A hollow knob on a coffee pot's lid needs a top that closes it against wash water and gives the fingertips an edge to lift by. The piece below is a thin cup, 24.8 mm in outside diameter at its upright rim, which runs from 6.5 to 10.8 mm above the lid; up to 30 mm of height above the lid is free. Expect about 4 N from any side, steam heat from below and a commercial dishwasher every day; 50,000 a year are needed.

The cap is a shallow cup of 0.6 mm stainless steel 304 that slips over the rim below. With a 26 mm outside diameter its bore is 24.8 mm, the size of that rim.

The band is 5.5 mm deep. With the top at 12 mm above the lid, it ends at 6.5 mm, just where the upright rim begins, so it laps the whole 4.3 mm. Its lower edge is then open to a laser seam all round, which seals the hollow. The cap's flat underside clears the rim by 0.6 mm, but the 0.6 mm radius inside its edge begins at 10.8 mm, level with the rim's top. So the band sets the fit across, and the rim stops the cap at that radius and sets its height.

The top is flat, with a 1.2 mm outer radius at its edge. That is tight for a first draw, so the cup is drawn, then restruck to sharpen the edge, trimmed and tumbled. It is polished after welding, when the seam can be dressed too. Being metal, the cap gets hot over boiling coffee and can burn bare fingertips. The pot's instructions must therefore say to lift the lid with a cloth.

CAD program (CadQuery, mm):

```python
"""Knob cap. Its top is at z = 0, which is 12 mm above the lid, and the band runs down from there."""

import cadquery as cq

WALL = 0.6  # sheet thickness
KNOB_D = 26
KNOB_BAND = 5.5
KNOB_EDGE_R = 1.2


# The knob's cap: flat top and band
cap = (
    cq.Workplane("XY")
    .circle(KNOB_D / 2)
    .extrude(-KNOB_BAND)
    .faces(">Z")
    .edges()
    .fillet(KNOB_EDGE_R)
    .faces("<Z")
    .shell(-WALL)
)

result = cap
```
